- Needed: 100 a year, for a classroom robot that drags the end of a wooden stick over smooth tables.
- Job: keep the wood off the table, slide easily and leave no marks.
- The stick is 2 mm thick and 10 mm high, standing on edge, with a fully rounded end of 5 mm radius. Datum: the centre of that round, x toward the tip.
- A 3 mm hole passes through the stick at x = -4, on its middle line.
- Contact is on the underside, with the stick sloping down to its tip by about 13°.
- Load: 1.9 N lasting. The wheels can pull about 0.7 N in all, so drag should stay below half of that.
- The height of the part under the stick sets the robot's lean; about 2 mm is planned.
- It must not come off when a pupil picks at it.

Drag decides the material. Acetal with PTFE slides at about 0.15, so 1.9 N costs some 0.3 N of pull. A mould is out of the question for 100 small pieces, so I mill it from sheet.

The shape is a shoe open on one face and at the top. A rim 2 mm thick follows the stick's underside and round tip, and the wood bears directly on it, so the peg carries no weight. The rim is 5 mm wide, to spread the contact, and stands 1.5 mm proud of the wood on both sides. One 1.5 mm cheek closes a single side, which lets a cutter reach everything from above and lets the shoe slip on sideways.

A 2.8 mm peg on the cheek goes through the stick's hole and is staked hot to a 4.2 mm head. I mill the peg straight and 3.5 mm long, level with the rim's edge; the 1.5 mm that stands out of the wood makes the head. The program shows the head already formed, and that would not pass the 3 mm hole, so the shoe must be milled with the straight peg. No glue or screw is needed. The shoe ends 2.5 mm above the stick's middle line.

CAD program (CadQuery, mm):

```python
"""Skid glide, shown after staking; the piece to mill is glide(SKID_T + GLIDE_CHEEK), with a straight peg. With a phone aboard it bears 1.9 N and drags 0.3 N, while the wheels pull 0.7 N."""

import math

import cadquery as cq

SKID_H = 10
SKID_T = 2
GLIDE_T, GLIDE_L, GLIDE_CHEEK, GLIDE_TOP, GLIDE_CORNER = 2, 8, 1.5, 2.5, 1
PEG_X = -4
PEG_D = 2.8
PEG_HEAD_D = 4.2


def level(z):
    return cq.Workplane("XY", origin=(0, 0, z))


def glide(peg_length):
    """A shoe round the skid's rear end, whose centre is the origin: a cheek with a peg, and a rim that bears on the wood."""
    r = SKID_H / 2 + GLIDE_T
    shoe = (
        level(-GLIDE_CHEEK)
        .moveTo(-GLIDE_L, -r)
        .lineTo(0, -r)
        .threePointArc((r, 0), (math.sqrt(r**2 - GLIDE_TOP**2), GLIDE_TOP))
        .lineTo(-GLIDE_L, GLIDE_TOP)
        .close()
        .extrude(SKID_T + 2 * GLIDE_CHEEK)
        .edges("|Z")
        .edges("<X")
        .fillet(GLIDE_CORNER)
    )
    skid = (
        level(0)
        .center(-GLIDE_L, 0)
        .slot2D(2 * GLIDE_L + SKID_H, SKID_H)
        .extrude(SKID_T + GLIDE_CHEEK)
    )
    peg = level(0).center(PEG_X, 0).circle(PEG_D / 2).extrude(peg_length)
    return shoe.cut(skid).union(peg)


head = (
    level(SKID_T)
    .center(PEG_X, 0)
    .circle(PEG_HEAD_D / 2)
    .extrude(GLIDE_CHEEK * (PEG_D / PEG_HEAD_D) ** 2)
)

result = glide(SKID_T).union(head)
```
